Under a cleaning head's round shroud, a wall must guard a spinning spray bar and carry a ring brush that seals against the hull. Heights are from the hull, and the datum is the bar's axis. The bar sweeps a 347 mm circle between 27 and 62 mm up, and is fitted from below with the wall in place. The brush has a 362 mm bore and grips the outside from 28 to 42 mm. The shroud's rim is 492 mm across, with its underside at 89 mm. It has M8 bolts on a 436 mm circle every 30 degrees, except straight ahead and astern, and four more at 54 mm to either side, 223 mm ahead and astern. Brackets bolted below at those four push up with 3.3 kN a pair. Two 10 mm ribs under the shroud, 40 mm to either side, end 186 mm ahead and astern; their feet, also at 89 mm, bring part of the shroud's load down inside the rim. The vacuum inside reaches 0.45 bar, amid water and paint grit. 100 a year.

The part is round and thin, and 100 a year don't justify a press tool, so I spin it from 3 mm 5052 over a mandrel and then drill it. Powder coat protects it from salt and grit.

The wall is 362 mm outside, to fit the brush, and 356 inside, which leaves the bar more than 4 mm all round. At the top it turns out to a 480 mm flange, just inside the shroud's rim. Fourteen 9 mm holes let the rim's and the brackets' bolts clamp it there, so part of the brackets' push goes through it flat into the rim. The rest bends the flange, for it goes to the ribs' feet, which stand on it further in.

At the bottom, 20 mm off the hull, the edge turns in to a 349 mm opening. This lip stiffens the free edge, yet the bar still passes it from below. The bend ends at 26 mm, so the brush sits on a true cylinder. The vacuum strains the wall with only 0.045 x 180/3 = 2.7 MPa. This leaves out the flange's bending under the ribs, which must still be worked out.

CAD program (OpenSCAD, mm):

```openscad
// Shroud collar. It guards the spray bar, carries the brush, and leaves the brackets, with their castors, outside, clear of the slurry.

$fn = 96;

CLEAR_8 = 9;  // clearance hole for M8

function polar(radius, angle) = radius * [cos(angle), sin(angle)];
function ring(radius, count, start = 0) = [for (k = [0 : count - 1]) polar(radius, start + k * 360 / count)];
function grid(x, y) = [[-x, -y], [x, -y], [x, y], [-x, y]];

SHROUD_TOP = 110;
SHROUD_T = 4;
SHROUD_H = 17;
RIM_TOP = SHROUD_TOP - SHROUD_H;
RIM_BOLT_R = 218;
RIM_BOLTS = [for (p = ring(RIM_BOLT_R, 12)) if (abs(p[0]) > 1) p];  // the brackets stand in the two gaps

// it backs the brush against the vacuum
COLLAR_T = 3;
COLLAR_R = 181;
COLLAR_RIM = 240;
COLLAR_LOW = 20;
COLLAR_HOLE = 349;
COLLAR_BEND = 3;  // inside radius

BOGIE_Y = 223;
CLEVIS_BOLT_X = 54;
CLEVIS_BOLTS = grid(CLEVIS_BOLT_X, BOGIE_Y);

function arc(centre, radius, from, to, steps = 24) =
    [for (i = [0 : steps]) centre + polar(radius, from + (to - from) * i / steps)];

// The section of the bent strip: along its upper face, then back along its lower one.
module strip() {
    top = RIM_TOP - SHROUD_T;
    outer = COLLAR_BEND + COLLAR_T;
    low_bend = [COLLAR_R - outer, COLLAR_LOW + outer];
    top_bend = [COLLAR_R + COLLAR_BEND, top - outer];

    polygon(concat(
        [[COLLAR_HOLE / 2, COLLAR_LOW + COLLAR_T]],
        arc(low_bend, COLLAR_BEND, -90, 0),
        arc(top_bend, outer, 180, 90),
        [[COLLAR_RIM, top], [COLLAR_RIM, top - COLLAR_T]],
        arc(top_bend, COLLAR_BEND, 90, 180),
        arc(low_bend, outer, 0, -90),
        [[COLLAR_HOLE / 2, COLLAR_LOW]]
    ));
}

module collar() {
    difference() {
        rotate_extrude($fn = 360) strip();
        for (p = concat(RIM_BOLTS, CLEVIS_BOLTS))
            translate(p) cylinder(d = CLEAR_8, h = SHROUD_TOP);
    }
}

collar();
```
